A toy robot needs a dark face plate that shows two ring eyes and a smile, and that also holds the light unit behind it. Take the middle of the plate's back as datum, x sideways and y up. The head's recess is 67.3 × 44.3 mm with corners of 6.65 mm radius and a ledge at the datum plane, open inside 61.2 × 38.2 mm. Each eye is two half-ring lenses round (±17.5, 3), 23 mm across and 3.4 mm wide, 1.6 mm apart. The mouth lens is an arc round (0, −4.5) with a mean radius of 9.5 mm, 3.6 mm wide, ±46° about straight down. The lenses stand 1.5 mm forward of the datum, and their flanges lie behind it. A circuit board's front lies 7.2 mm behind, with 2.6 mm screws at (±16, −14) and (0, 14.5) that reach 6.4 mm past it. A light baffle 6 mm deep stands on the board; the lens flanges and the head's ledge, both 1.2 mm thick, are clamped between it and the plate. Children will press on the face. We need 60,000 a year.

Smoked polycarbonate hides the board and is tough enough for a 1.5 mm plate with large windows. It is injection moulded, parted on the plate's back. The plate is 67 × 44 mm, which leaves 0.15 mm all round in the recess, and its front edge is bevelled.

Each window is 0.08 mm larger than its lens on every side. The middle of each eye therefore hangs on two bridges only 1.4 mm wide. They are the weak spot, but the lens flanges behind the plate back them up when a finger presses.

Three posts of 5.4 mm reach back to within 0.05 mm of the board, so no screw shows on the front. Their holes end at the plate's back, 0.8 mm beyond the screws' tips. The pilots are 2.25 mm wide, which lowers the hoop stress that a 2.6 mm tapping screw leaves in polycarbonate.

The part in FreeCAD (millimetres):

```python
"""Visor, where it sits in the robot: x sideways, z up, the front toward -y. The middle of the plate's back, the brief's datum, lies at (0, -25.2, 346.5)."""

import math
import FreeCAD as App
import Part
from FreeCAD import Vector

PIN_DRAFT, POST_DRAFT = 0.6, 0.9  # of bores; of bosses
PILOT_DEEP = 18
WIDE_PILOT_D = 2.25  # in polycarbonate and glass-filled nylon
BOSS_D = 5.4
LEDGE_W = 25.2
VISOR_Z, VISOR_SIZE, VISOR_T = 346.5, (67, 44, 6.5), 1.5
EYE, EYE_D, EYE_RING, EYE_GAP = (17.5, 349.5), 23, 3.4, 1.6
MOUTH_Z, MOUTH_R, MOUTH_WIDE, MOUTH_ARC = 342, 9.5, 3.6, 46  # centre of its arc, radius, width, half angle
FACE_SCREWS, FACE_BOARD_W = [(16, 332.5), (-16, 332.5), (0, 361)], 18


def tan(degrees):
    return math.tan(math.radians(degrees))


def at(u, v, w=0.0):
    """u runs sideways, v up, and w toward the front."""
    return Vector(u, -w, v)


def turn(r, degrees):
    """A step of length r in the plane of the face."""
    return at(r * math.cos(math.radians(degrees)), r * math.sin(math.radians(degrees)))


def outline(u, v, wide, high, r, w, inset=0.0):
    """A rectangle with round corners at height w, moved in by inset."""
    corners = []
    for k, (s, t) in enumerate([(1, 1), (-1, 1), (-1, -1), (1, -1)]):
        centre = at(u + s * (wide / 2 - r), v + t * (high / 2 - r), w)
        corners.append([centre + turn(r - inset, 90 * k + a) for a in (0, 45, 90)])
    edges = []
    for corner, after in zip(corners, corners[1:] + corners[:1]):
        edges.append(Part.Arc(*corner).toShape())
        edges.append(Part.LineSegment(corner[2], after[0]).toShape())
    return Part.Wire(edges)


def post(spot, d, w0, w1, draft=PIN_DRAFT):
    """A round post: d holds at w0."""
    base, pull = at(*spot, w0), at(0, 0, 1)
    if not draft:
        return Part.makeCylinder(d / 2, w1 - w0, base, pull)
    return Part.makeCone(d / 2, d / 2 - tan(draft) * (w1 - w0), w1 - w0, base, pull)


def boss(spot, meet, top, d):
    """A boss that a tapping screw cuts into, from the height meet up."""
    return post(spot, BOSS_D, meet, top, -POST_DRAFT).cut(pilot(spot, meet, d))


def pilot(spot, meet, d):
    """The hole that a tapping screw cuts into."""
    return post(spot, d, meet - 0.01, meet + PILOT_DEEP)


def eye_arcs(spot, grow, w0, w1):
    """The two half rings of an eye, grown all round."""
    r = EYE_D / 2
    ring = post(spot, 2 * (r + grow), w0, w1, 0).cut(post(spot, 2 * (r - EYE_RING - grow), w0 - 1, w1 + 1, 0))
    gap = EYE_GAP - 2 * grow
    return ring.cut(Part.makeBox(40, w1 - w0 + 2, gap, at(spot[0] - 20, spot[1] - gap / 2, w1 + 1)))


def mouth_arc(grow, w0, w1):
    """The smile, grown all round."""
    centre, half = at(0, MOUTH_Z, w0), MOUTH_WIDE / 2 + grow
    left, right = -90 - MOUTH_ARC, -90 + MOUTH_ARC
    outer = [centre + turn(MOUTH_R + half, a) for a in (left, -90, right)]
    inner = [centre + turn(MOUTH_R - half, a) for a in (right, -90, left)]
    right_tip = centre + turn(MOUTH_R, right) + turn(half, right + 90)
    left_tip = centre + turn(MOUTH_R, left) + turn(half, left - 90)
    smile = Part.Wire([
        Part.Arc(*outer).toShape(),
        Part.Arc(outer[2], right_tip, inner[0]).toShape(),
        Part.Arc(*inner).toShape(),
        Part.Arc(inner[2], left_tip, outer[0]).toShape(),
    ])
    return Part.Face(smile).extrude(at(0, 0, w1 - w0))


def face_windows(grow, w0, w1):
    """The five lit shapes in the plane of the face."""
    x, z = EYE
    return [eye_arcs((side * x, z), grow, w0, w1) for side in (1, -1)] + [mouth_arc(grow, w0, w1)]


levels = [(LEDGE_W, 0), (LEDGE_W + VISOR_T - 0.5, 0.03), (LEDGE_W + VISOR_T, 0.6)]
visor = Part.makeLoft([outline(0, VISOR_Z, *VISOR_SIZE, w, inset) for w, inset in levels], True, True)
visor = visor.multiFuse([boss(p, FACE_BOARD_W + 0.05, LEDGE_W, WIDE_PILOT_D) for p in FACE_SCREWS]).removeSplitter()
for window in face_windows(0.08, LEDGE_W - 1, LEDGE_W + 3):
    visor = visor.cut(window)

result = visor
Part.show(result)
```
